- Bearing for a steel block that rocks on a pin in the knee of a leg prosthesis; one sits in each cheek of an aluminium fork.
- Pin: hardened steel, 7.98 mm.
- Seat: a 10 mm bore through a cheek 9.9 mm thick.
- The cheeks' inner faces are 28.2 mm apart and spot-faced to 13.2 mm round the bore. The block between them is 26 mm wide and must not rub on aluminium.
- Load: 5.5 kN on the pin, shared by two bearings, at every step. Motion: 0.25°.
- A dry brake lies beside it, so no grease.
- Sweat and dust can get in.
- 600 a year.

Each bearing takes 2.75 kN, barely moves and gets no grease. Phosphor bronze stands that: over a length of 10.9 mm the pressure is 2,750 / (8 × 10.9) = 32 MPa. It also doesn't rust in sweat. But where sweat wets both metals, bronze makes the aluminium round it corrode, and the seat would loosen in time. So the bush is pressed in with retaining compound on its outside and under its flange, to keep sweat out of the joint; what squeezes out is wiped off before the pin goes in.

A flange, 13 mm across and 1 mm thick, keeps the block off the aluminium. With one on each side, 28.2 − 26 − 2 leaves 0.2 mm of side play. The flange fits inside the 13.2 mm spot face.

The outside is 10.03 mm for a press fit in the 10 mm bore, and its last 0.8 mm tapers by 0.3 mm a side to start it straight. The bore is 8.03 mm: pressing may close it by up to 0.03 mm, and the pin still goes in. Bore and outside are turned in one chucking, so the wall is even and the two bearings line up.

The part in build123d (millimetres):

```python
"""Bush."""

from build123d import *

head_w = 48
fork_gap = 28.2
washer_t = 1
pin_d, bush_d, bush_flange_d = 8, 10, 13


def lathe(points, axis=Axis.Z):
    """A round body from its half section (radius, length)."""
    with BuildPart() as part:
        with BuildSketch(Plane.XZ if axis == Axis.Z else Plane.XY):
            with BuildLine():
                Polyline(*points, close=True)
            make_face()
        revolve(axis=axis)
    return part.part


def bush_section():
    r, length = bush_d / 2 + 0.015, (head_w - fork_gap) / 2
    return [(bush_flange_d / 2, -washer_t), (bush_flange_d / 2, 0), (r, 0), (r, length - 0.8), (r - 0.3, length)]


with BuildPart() as part:
    add(lathe([(0, -washer_t), *bush_section(), (0, bush_section()[-1][1])]))
    Hole(pin_d / 2 + 0.015)

result = part.part
```
